- Takes heat from six power transistors to a cast rail of a scooter's hull; about 7 W each at the peak.
- Datum: the rail's centre line and mid-length. The rail is 5 mm wide, with M3 threads at ±48 along it.
- Transistors: TO-220, screwed down with M3 through insulating bushes 3.6 mm in diameter, which end 1.2 mm below the film's underside. Their holes lie 3 mm in front of the line, at ±6.5, ±23.5 and ±36.5. Tabs reach 12.8 mm behind their holes and are live, up to 67 V.
- A 0.1 mm insulating film lies under the tabs, with 3.7 mm holes. Its underside is 6 mm above the rail.
- 1.5 mm of creepage from tab to metal.
- The circuit board's edge is 11 mm behind the line.
- 40,000 a year.

Nothing here needs a tool of its own: 20 x 6 mm flat bar in 6063-T6 conducts well, is bought extruded, and only needs sawing to 106 mm and drilling. The 20 mm width reaches just behind the tabs, so each lies on metal except over the counterbore round its screw, and still clears the board by 1 mm.

Six M3 threads go through. Round each, a counterbore 6.5 mm wide and 1.5 deep takes the bush's end and moves the metal's edge back. From the film's hole that leaves 1.4 mm across, plus the film's thickness, which makes the 1.5 mm of creepage. Below it remain 4.5 mm of thread, one and a half diameters.

Two 3.4 mm holes at ±48 let screws pull the bar onto the rail, clear of the last transistor. Tumbling takes off burrs that could pierce the film.

CAD program (CadQuery, mm):

```python
"""Heat bar: X to the front, Y along the rail, Z up; the origin is the middle of its top face, 6 mm above the rail.
BRIDGES, FETS, FET_X, BAR_X and BAR_Y are places in the hull, from the scooter's middle."""

import cadquery as cq

CLEARANCE = {3: 3.4, 4: 4.5, 6: 6.6, 8: 9}
BRIDGES = [31, 61, 91]  # y of each motor's three half bridges
FETS = [side * y + step for side in (1, -1) for y in BRIDGES for step in (-6.5, 6.5)]
FET_X = 102
BAR_X, BAR_Y, BAR_SIZE, BAR_END_HOLE = 99, 61, (20, 106, 6), 48
BAR_RELIEF_D, BAR_RELIEF = 6.5, 1.5  # round each bush, for 1.5 of creepage from the tab
BAR_TAPS = [(FET_X - BAR_X, y - BAR_Y) for y in FETS if y > 0]

bar = (
    cq.Workplane("XY")
    .rect(BAR_SIZE[0], BAR_SIZE[1])
    .extrude(-BAR_SIZE[2])
    .pushPoints(BAR_TAPS)
    .cboreHole(3, BAR_RELIEF_D, BAR_RELIEF)
    .pushPoints([(0, -BAR_END_HOLE), (0, BAR_END_HOLE)])
    .hole(CLEARANCE[3])
)

result = bar
```
